- A straight edge across the front of a chart recorder, against which the user tears off the paper.
- Datum: the recorder's front panel, midway between two side plates; distances forward from the panel, heights from the screws' level.
- Side plates: outer faces 139.5 mm apart, reaching 9 mm forward. Each has an M3 thread 4 mm forward of the panel, entered from outside.
- Paper: 122 mm wide. It comes off a roller whose axis is 8 mm above the screws, and hangs down 7.6 mm in front of the panel. The roller's pins reach through its perforations, 19.2 mm from the axis and so up to 9.2 mm in front of the panel. It must run free behind the bar.
- The user's pull is at most 10 N, spread over the paper's width.
- The bar is fitted from the front and must not scratch the panel.
- Needed: 120 a year.

A strip with its ends bent back does the whole job: the strip is the edge, and the ends are its brackets. It is 1.5 mm steel, laser-cut, bent twice and painted.

The arms go over the side plates. A bar 142.5 mm wide outside leaves 139.5 mm between them, exactly the width over the plates, and nothing for the paint, which takes about 0.15 mm on the bar alone: its arms bind and scrape. So the bar is 0.4 mm wider, 142.9 mm outside and 139.9 mm between the arms; the screws then draw the arms in. They end 0.3 mm before the panel and leave the paint alone. Each has a 3.4 mm hole for its screw.

The front face stands 12 mm from the panel and the rear face 10.5, so the paper has 2.9 mm behind it, and the roller's pins pass the upper edge at 1.7 mm. The strip is 8 mm high. The paper is pulled forward from below and tears on the lower edge, 12 mm below the roller's axis, close to where the paper comes free, which keeps the torn end short.

With 10 N spread over the paper's width, it bends with 10 x (139.9 / 4 - 122 / 8) / 3 = 66 MPa and gives about 0.8 mm, forward and so away from the paper.

The part in build123d (millimetres):

```python
"""Tear bar. The origin is on the panel's face, 88 below the screws and 54.75 to the right of the middle between the side plates; y points to the rear, z up."""

from build123d import *

UP = (0, 0, 1)
LEFT = (-1, 0, 0)
RIGHT = (1, 0, 0)
CUT = Mode.SUBTRACT
SHEET, BEND_R = 1.5, 1.5
CLEAR = {3: 3.4, 4: 4.5, 5: 5.5, 6: 6.6, 8: 9}


def at(x, y, z, way=UP):
    """A place whose z axis points the given way; on an upright face its y axis points up."""
    across = (-way[1], way[0], 0) if way[0] or way[1] else (1, 0, 0)
    return Plane((x, y, z), x_dir=across, z_dir=way).location


FRAME_X = (-122.5, 13)
FRAME_T = 2
TEAR_Z = 88
TEAR_H = 8
TEAR_Y = -12
TEAR_SCREW_Y = -4
TEAR_PLAY = 0.2  # between each arm and its side plate, for the paint


def pierced(places, size, depth=SHEET):
    """A round (diameter) or square-cornered (width, height) opening through a sheet."""
    with Locations(*places):
        if isinstance(size, tuple):
            Box(*size, depth, align=(Align.CENTER, Align.CENTER, Align.MAX), mode=CUT)
        else:
            Cylinder(size / 2, depth, align=(Align.CENTER, Align.CENTER, Align.MAX), mode=CUT)


def folded(plane, line, span, t=SHEET, r=BEND_R):
    """Bent sheet: line is one face of its section in the plane, the metal lies to the left of it, span runs along the plane's normal."""
    near = [Vector(*p) for p in line]
    normals = [Vector(a.Y - b.Y, b.X - a.X).normalized() for a, b in zip(near, near[1:])]
    mitres = [normals[0], *((a + b) / (1 + a.dot(b)) for a, b in zip(normals, normals[1:])), normals[-1]]
    far = [p + m * t for p, m in zip(near, mitres)]
    with BuildSketch() as section:
        add(Face(Wire.make_polygon(far[::-1] + near)))
        for k in range(1, len(near) - 1):
            to_left = normals[k - 1].cross(normals[k]).Z > 0
            for corner, radius in ((near[k], r + t if to_left else r), (far[k], r if to_left else r + t)):
                fillet(section.vertices().sort_by_distance(corner)[0], radius)
    extrude(plane.offset(span[0]) * section.sketch, amount=span[1] - span[0], dir=plane.z_dir)


left, right = FRAME_X[0] - FRAME_T - TEAR_PLAY - SHEET, FRAME_X[1] + FRAME_T + TEAR_PLAY + SHEET
with BuildPart() as bar:
    folded(Plane.XY, [(left, -0.3), (left, TEAR_Y), (right, TEAR_Y), (right, -0.3)], (TEAR_Z - TEAR_H / 2, TEAR_Z + TEAR_H / 2))
    pierced([at(x, TEAR_SCREW_Y, TEAR_Z, way) for x, way in ((left, LEFT), (right, RIGHT))], CLEAR[3])

result = bar.part
```
